A strike on the tallest rod of a drone's lightning cage must pass through this part to reach the cage's crown ring, so it carries the full 100 kA and 2.5 MJ/Ω. In millimetres from the cage's axis and the ground, the upright rod stands at (0, 0), and a 24 mm long tap centred at z = 995 holds a parallel 6 mm round at y = −8.5. The ring, a 6 mm rod at z = 845, runs along x at y = −85, where a 24 mm long clamp centred at x = −55 holds another 6 mm round 8.5 mm above it. The link stands in rain and wind, and ten are made a year.

Heating decides the section, because nothing shares the current here. Solid 6 mm aluminium has 28.3 mm², and 2.5 MJ/Ω × 43 nΩ·m / ((28.3 mm²)² × 2.45 MJ/m³K) gives 55 K. A pipe with a 1 mm wall would rise by over 170 K.

The rod leaves the tap straight down, bends outward at z = 955, slopes to the ring's side and turns along it at z = 853.5. Both bends have a radius of 15 mm. A lightning current tries to straighten sharp corners, and an easy path lowers that force.

Each end has at least 40 mm of straight rod, so the 24 mm tap and clamp grip it fully, with 2 mm left beyond them to show that it is home.

T4 temper lets the rod bend cold without cracking. It stays bare, since a coating would insulate the contacts.

The part in CadQuery (millimetres):

```python
"""Centre link."""

import math
import cadquery as cq

PIPE_D = 6
BEND_R = 15
SLEEVE_L = 24
SLEEVE_PITCH = 8.5
CROWN_Z = 845
CROWN_HALF = 85
ROD_SLEEVE_Y = 55
CENTRE_SLEEVE_Z = 995


def bends(points):
    """For each corner of a bent wire: where its bend starts, its middle and where it ends."""
    out = []
    for a, b, c in zip(points, points[1:], points[2:]):
        u, v = (b - a).normalized(), (c - b).normalized()
        angle = math.acos(u.dot(v))
        back = BEND_R * math.tan(angle / 2)
        out.append((b - u * back, b + (v - u).normalized() * (BEND_R * (1 / math.cos(angle / 2) - 1)), b + v * back))
    return out


LINK_LEVEL = CROWN_Z + SLEEVE_PITCH
CENTRE_LINK_PATH = [(0, -SLEEVE_PITCH, CENTRE_SLEEVE_Z + SLEEVE_L / 2 + 2), (0, -SLEEVE_PITCH, CENTRE_SLEEVE_Z - 40), (-15, -CROWN_HALF, LINK_LEVEL), (-ROD_SLEEVE_Y - SLEEVE_L / 2 - 2, -CROWN_HALF, LINK_LEVEL)]
points = [cq.Vector(*p) for p in CENTRE_LINK_PATH]

edges = []
at = points[0]
for start, middle, end in bends(points):
    edges.append(cq.Edge.makeLine(at, start))
    edges.append(cq.Edge.makeThreePointArc(start, middle, end))
    at = end
edges.append(cq.Edge.makeLine(at, points[-1]))
path = cq.Wire.assembleEdges(edges)

result = (
    cq.Workplane(cq.Plane(origin=points[0], normal=points[1] - points[0]))
    .circle(PIPE_D / 2)
    .sweep(path)
)
```
